- The part holds a small stepper motor upright on a moving carriage; the motor's lead screw shifts a microplate carrier sideways.
- Datum: the carriage's top face and the screw axis, 19 mm above it. The carriage is 8 mm aluminium plate and can be drilled.
- Motor: NEMA 11, 28 mm square, 110 g, with a 22 mm pilot 2 mm high and M2.5 threads on a 23 mm square.
- Thrust along the screw: 50 N mm on a mean diameter of 4 mm and a lead of 4 mm gives 2 x 50 / (4 x tan 23.4°) = 58 N.
- Room, from the screw axis: the carrier's end is 24 mm in front. The carriage's rear edge, which runs against a wall as its end stop, is 17 mm behind.
- A heater lies 41 mm above the carriage.
- Dark chamber at up to 40 °C; 600 pieces a year.

What limits this plate is the end stop: the carriage's rear edge touches a wall, and that edge is only 17 mm behind the screw axis. The plate therefore ends 16.5 mm behind the axis, enough to back the 28 mm motor and still miss the wall.

It is laser-cut from 8 mm aluminium 6061. Standing on edge, that thickness has room for two M3 threads from below. The thrust of 58 N acts 19 mm up and tips the plate with 1100 N mm. The screws are 4 mm from the tipping edge, so each takes about 1100 / 4 / 2 = 138 N.

These threads are 15 mm apart and blind. They end below the motor's pilot hole and lie between its two lower screw holes.

The pilot hole is 22.5 mm for a 22 mm pilot, so the motor can be shifted slightly to line up with its nut. The foot is milled square after cutting, since it sets the direction of the screw. The plate is anodised black for the dark chamber.

The model, in CadQuery:

```python
"""Motor plate, drawn in the whole machine's coordinates.

The carriage's top face is at z = 88; the screw axis runs along y at x = 256, z = 107. The front is at -x.
"""

import cadquery as cq

PLATE = 8
CARRIAGE_Z = 80
CARRIAGE_TOP = CARRIAGE_Z + PLATE
CROSS_SCREW = (256, 107)
CROSS_MOTOR_Y = -20
MOTOR_HOLE = 22.5
CLEARANCE = {2.5: 2.9}
PITCH = {3: 0.5}

SCREW_D, SCREW_LENGTH = 3, 12  # motor plate screws, up through the carriage
THREAD = SCREW_LENGTH - PLATE + 2

plate = (
    cq.Workplane("XY", origin=(CROSS_SCREW[0] - 17, CROSS_MOTOR_Y, CARRIAGE_TOP))
    .box(17 + 16.5, PLATE, CROSS_SCREW[1] + 17 - CARRIAGE_TOP, centered=False)
)

# Motor seat
plate = (
    plate.copyWorkplane(cq.Workplane("XZ", origin=(CROSS_SCREW[0], CROSS_MOTOR_Y, CROSS_SCREW[1])))
    .hole(MOTOR_HOLE)
    .copyWorkplane(cq.Workplane("XZ", origin=(CROSS_SCREW[0], CROSS_MOTOR_Y, CROSS_SCREW[1])))
    .rarray(23, 23, 2, 2)  # NEMA 11
    .hole(CLEARANCE[2.5])
)

# A thread 2 deeper than the screw, on a core hole 2 deeper again.
for d, depth in ((SCREW_D, THREAD), (SCREW_D - PITCH[SCREW_D], THREAD + 2)):
    plate = (
        plate.copyWorkplane(cq.Workplane("XY", origin=(CROSS_SCREW[0], CROSS_MOTOR_Y + PLATE / 2, CARRIAGE_TOP)))
        .pushPoints([(-7.5, 0), (7.5, 0)])
        .circle(d / 2)
        .cutBlind(depth)
    )

result = plate
```
